The rear half of a lathe chuck seats on the spindle and carries the key pinions. Heights are from the joint with the front half, which is also the plane of the pinion axes.
- Spindle: flange at −30.5 mm, 181 mm across; taper 106.375 mm there, 7.125° a side. Six M16 × 1.5 studs on 133.35 mm from 52°, each pulled with 15 kN, and an M8 lock screw 13.5° before each.
- Front half: 154 mm register, 9 mm deep; hub end at +13.5 mm, 61 mm bore.
- Scroll: back at +13.6 mm, 98 mm bore, gear teeth from 53 mm radius, reaching back to +9.3 mm.
- Pinions at 135° and 315°: 32 mm sleeves 80 to 98 mm out, teeth from 53 mm, 26 mm across there and widening to 31.5 mm, 12 mm pilots 42 to 52 mm out, 38 × 3 mm retaining rings at 89 mm. Side load 14.4 kN.
- Screws: six M8 on 173 mm from 45°, four M6 on 83 mm from 60°. Dowel: 8 mm, 89 mm out at 75°.
- Yearly need: 2,000.

Nothing slides hard on this piece, so C45 is enough: a pinion's pilot carries about 8.5 kN over 12 × 9.5 mm, or 75 MPa. The blank is drop forged, then turned, milled and tapped. Taper, back face and spigot are ground.

The spigot is 154.01 mm, 0.01 mm tight in the register. A 104 mm boss rises 13.5 mm to meet the hub. It backs the scroll with 0.1 mm of play and stays 1 mm inside the gear teeth.

The crowded place is between pinion and taper. The socket is 15.5 mm deep, so its floor lies 15 mm behind the joint, and the 32 mm pinion seat reaches 16 mm. The seat therefore stops 53.5 mm from the axis, and only a 27 mm recess goes on to 51.5 mm. That leaves 1.5 mm of wall.

Stud holes are drilled 34 mm deep, where the metal is 38 mm thick. Two extra M8 threads let screws push the halves apart.

The model, in CadQuery:

```python
"""Rear body."""

from math import cos, radians, sin, tan
import cadquery as cq

BODY_D, BORE_D = 200, 61
SPLIT, RIM_END, HUB_END, BORE_END = 53.5, 75.5, 40, 57.5
BORE_SEAM = 1
EDGE = 0.5
BODY_H, BACK_D = 84, 191
REGISTER_D = 154
SPIGOT_H = 7.5
SPIGOT_RELIEF = 2
BOSS_D = 104
REAR_H, BOSS_H = BODY_H - SPLIT, SPLIT - HUB_END
TIGHT = 0.01
TAP_DRILL = {6: 5, 8: 6.8, 9.525: 8, 16: 14.5}
INNER_D = 6
INNER_R = 41.5
INNER_FIRST = 60
INNER_N = 4
INNER_TAP = 14
INNER_DRILL = 17
OUTER_D, OUTER_CBORE, OUTER_SUNK, OUTER_R, OUTER_FIRST, OUTER_N = 8, 14, 11, 86.5, 45, 6
OUTER_CLEAR = 9
JACK_FIRST, JACK_N = 15, 2  # threads in which two outer screws push the halves apart
DOWEL_R = 89
DOWEL_ANGLE = 75
DOWEL_PRESS_D = 7.98
DOWEL_DRILL_D = 7.8
DOWEL_REAM = 11
DOWEL_DRILL = 13
BODY_BALANCE_D, BODY_BALANCE_DEPTH, BODY_BALANCE_ANGLE = 8, 6, 0  # a hole that balances the assembled chuck, whose dowel holes, front half and jaws are not quite even
TAPER_D, TAPER_ANGLE, TAPER_DEPTH, TAPER_CHAMFER = 106.375, 7.125, 15.5, 0.8
STUD_R, STUD_FIRST, STUD_N = 133.35 / 2, 52, 6
STUD_THREAD = 16
STUD_SEAT_D, STUD_SEAT_DEPTH, STUD_TAP, STUD_DRILL = 22.5, 8.5, 31.5, 34
LOCK_D = 8
LOCK_CBORE = 14
LOCK_ANGLE = 13.5
LOCK_TAP = 21
LOCK_DRILL = 24.5
PINION_ANGLES = (135, 315)
SLEEVE_D = 32
SEAT_CHAMFER = 2
SEAT_FLOOR = 53.5
TOE_RECESS_D, TOE_FLOOR = 27, 51.5  # a seat steps down round the pinion's small end, to keep clear of the taper socket
PILOT_D = 12
PILOT_DRILL_D, PILOT_DEPTH, PILOT_DRILL = 11.7, 10.5, 12
RING_AT = 89
RING_T = 3
RING_OD = 38
RING_PLAY = 0.3
RING_SLOT = RING_T + RING_PLAY
RUNOUT_DEPTH = 0.4


def polar(r, angle):
    return r * cos(radians(angle)), r * sin(radians(angle))


def circle_of(r, first, n):
    return [polar(r, first + i * 360 / n) for i in range(n)]


INNERS, OUTERS = circle_of(INNER_R, INNER_FIRST, INNER_N), circle_of(OUTER_R, OUTER_FIRST, OUTER_N)
STUDS, LOCKS = circle_of(STUD_R, STUD_FIRST, STUD_N), circle_of(STUD_R, STUD_FIRST - LOCK_ANGLE, STUD_N)
JACKS, DOWEL_AT, BALANCE_AT = circle_of(OUTER_R, JACK_FIRST, JACK_N), polar(DOWEL_R, DOWEL_ANGLE), polar(OUTER_R, BODY_BALANCE_ANGLE)


def radial(angle):
    """A frame with z outward at this angle, and x toward the chuck's face."""
    return cq.Plane(origin=(0, 0, 0), xDir=(0, 0, 1), normal=(*polar(1, angle), 0)).location


RADIALS = [radial(a) for a in PINION_ANGLES]


def at_pinions(tool):
    return cq.Workplane("XY").newObject([tool.val().moved(place) for place in RADIALS])


def at(places, z, tool):
    return cq.Workplane("XY", origin=(0, 0, z)).pushPoints(places).eachpoint(lambda loc: tool.val().moved(loc), True)


def from_behind(places, tool):
    return at(places, -REAR_H, tool.rotate((0, 0, 0), (1, 0, 0), 180))


def turned(profile):
    return cq.Workplane("XZ").polyline(profile).close().revolve(360, (0, 0, 0), (0, 1, 0))


def blind_hole(drill_d, drill_depth, *mouths, point=140):
    """A hole down from z = 0 that ends in the drill's point; each mouth is a wider (diameter, depth), the widest first."""
    profile, z = [(0, 0)], 0
    for d, depth in (*mouths, (drill_d, drill_depth)):
        profile += [(d / 2, z), (d / 2, -depth)]
        z = -depth
    return turned(profile + [(0, z - drill_d / 2 / tan(radians(point / 2)))])


def pinion_seat():
    r, rim = SLEEVE_D / 2, BODY_D / 2
    return turned([(0, SEAT_FLOOR), (r, SEAT_FLOOR), (r, rim - SEAT_CHAMFER), (r + SEAT_CHAMFER, rim), (0, rim)])


TAPER_SMALL_R = TAPER_D / 2 - TAPER_DEPTH * tan(radians(TAPER_ANGLE))
TAPER_MOUTH = [(TAPER_D / 2 + TAPER_CHAMFER, -REAR_H), (TAPER_D / 2 - TAPER_CHAMFER * tan(radians(TAPER_ANGLE)), TAPER_CHAMFER - REAR_H)]
FLARE = BODY_H - TAPER_DEPTH - BORE_END

rim, bore, spigot, floor = BODY_D / 2, BORE_D / 2, (REGISTER_D + TIGHT) / 2, TAPER_DEPTH - REAR_H
blank = turned([(bore + BORE_SEAM, BOSS_H), (BOSS_D / 2, BOSS_H), (BOSS_D / 2, SPIGOT_H), (spigot - EDGE, SPIGOT_H), (spigot, SPIGOT_H - EDGE),
                (spigot, SPIGOT_RELIEF), (spigot - RUNOUT_DEPTH, SPIGOT_RELIEF), (spigot - RUNOUT_DEPTH, 0),
                (rim - EDGE, 0), (rim, -EDGE), (rim, SPLIT - RIM_END), (BACK_D / 2, -REAR_H), *TAPER_MOUTH,
                (TAPER_SMALL_R, floor), (bore + FLARE, floor), (bore, floor + FLARE), (bore, BOSS_H - BORE_SEAM)])
body = (
    blank.copyWorkplane(cq.Workplane("XY", origin=(0, 0, -REAR_H)))
    .pushPoints(OUTERS).circle(OUTER_CLEAR / 2).cutThruAll()
    .pushPoints(JACKS).circle(OUTER_D / 2).cutThruAll()
    .pushPoints(OUTERS + JACKS).circle(OUTER_CBORE / 2).cutBlind(OUTER_SUNK)
)
body = (
    body.cut(from_behind([BALANCE_AT], blind_hole(BODY_BALANCE_D, BODY_BALANCE_DEPTH)))
    .cut(from_behind(STUDS, blind_hole(TAP_DRILL[STUD_THREAD], STUD_DRILL, (STUD_SEAT_D, STUD_SEAT_DEPTH), (STUD_THREAD, STUD_TAP))))
    .cut(from_behind(LOCKS, blind_hole(TAP_DRILL[LOCK_D], LOCK_DRILL, (LOCK_CBORE, STUD_SEAT_DEPTH), (LOCK_D, LOCK_TAP))))
    .cut(at(INNERS, BOSS_H, blind_hole(TAP_DRILL[INNER_D], INNER_DRILL, (INNER_D, INNER_TAP))))
    .cut(at([DOWEL_AT], 0, blind_hole(DOWEL_DRILL_D, DOWEL_DRILL, (DOWEL_PRESS_D, DOWEL_REAM))))
)

ring_groove = cq.Workplane("XY", origin=(0, 0, RING_AT)).cylinder(RING_SLOT, RING_OD / 2 + RING_PLAY)
pilot = blind_hole(PILOT_DRILL_D, PILOT_DRILL, (PILOT_D, PILOT_DEPTH)).translate((0, 0, TOE_FLOOR))
toe_recess = (
    cq.Workplane("XY", origin=(BOSS_H / 2, 0, TOE_FLOOR))
    .slot2D(BOSS_H + TOE_RECESS_D, TOE_RECESS_D)
    .extrude(SEAT_FLOOR - TOE_FLOOR)
)
body = (
    body.cut(at_pinions(pinion_seat()))
    .cut(at_pinions(ring_groove))
    .cut(at_pinions(pilot))
    .cut(at_pinions(toe_recess))
)

result = body
```
